Sample and reagent are drawn up through this part of an analyzer's arm, which dips into tubes 75 mm long and rises up to 5 mm against a spring of at most 1.8 N when it strikes something. Heights are from the guide's upper face: the guide's bush, of 1.65 mm bore, reaches down to -4 mm, and a piston of the same bore is bonded on from -22 to -9; a flag lies from 0 to +3.5. A 1.0 mm tip tube, 14 mm long, is fixed 4 mm deep in the lower end and ends at -102.5 mm. A heater's fitting for 1.6 mm tube lies level at +11 mm; its mouth is 10 mm to one side and it takes 6 mm of tube. Serum and wash water pass through, the liquid level is sensed electrically through it, and 200 are needed a year.

The line must be smooth inside, conduct and resist serum, so it is one length of 316 stainless capillary tube, cut and bent once. A joint at the corner would trap liquid. The outside is 1.6 mm, to suit guide and fitting, and the 0.3 mm wall leaves a 1.0 mm bore. The tip tube is 1.0 mm outside as well, so in the plain bore it would have no clearance, and many would not go in: the lower end is therefore reamed to 1.03 mm, 4 mm deep. That gives the tip 0.03 mm of clearance and leaves a wall of 0.285 mm round it.

The straight leg runs from -92.5 mm up to the heater's level at +11. There it turns on a 7 mm radius. The bend starts at +4 mm, just above the flag, and leaves 9 mm of straight tube: 6 for the fitting and 3 free.

About 80 mm stand free below the guide. As a column fixed at one end, the tube buckles at roughly π² × 193,000 × 0.27 / (4 × 80²), or 20 N. The spring gives way at 1.8 N at most, so it protects the tube until its 5 mm are used up.

The model, in CadQuery:

```python
"""Probe, drawn upward from its lower end, which lies 92.5 below the guide's upper face.
PROBE_TOP counts from the underside of the arm's beam, 11.5 below that face."""

import cadquery as cq

ARM_BEAM_Z = 392
NEEDLE_D = 1.6
NEEDLE_WALL = 0.3
PROBE_TIP_Z = 301
TIP_L = 14
TIP_SEAT = 4
TIP_SEAT_D = 1.03  # reamed, as the tip tube is as wide as the bore
PROBE_TOP, PROBE_BEND, PROBE_LEG = 22.5, 7, 16  # over the beam the probe turns into its preheater
PROBE_FOOT = PROBE_TIP_Z + TIP_L - TIP_SEAT - ARM_BEAM_Z
PROBE_L = PROBE_TOP - PROBE_FOOT

path = (
    cq.Workplane("XZ")
    .moveTo(0, 0)
    .lineTo(0, PROBE_L - PROBE_BEND)
    .tangentArcPoint((-PROBE_BEND, PROBE_L), relative=False)
    .lineTo(-PROBE_LEG, PROBE_L)
)
seat = cq.Workplane("XY").circle(TIP_SEAT_D / 2).extrude(TIP_SEAT)

result = (
    cq.Workplane("XY")
    .circle(NEEDLE_D / 2)
    .circle(NEEDLE_D / 2 - NEEDLE_WALL)
    .sweep(path)
    .cut(seat)
)
```
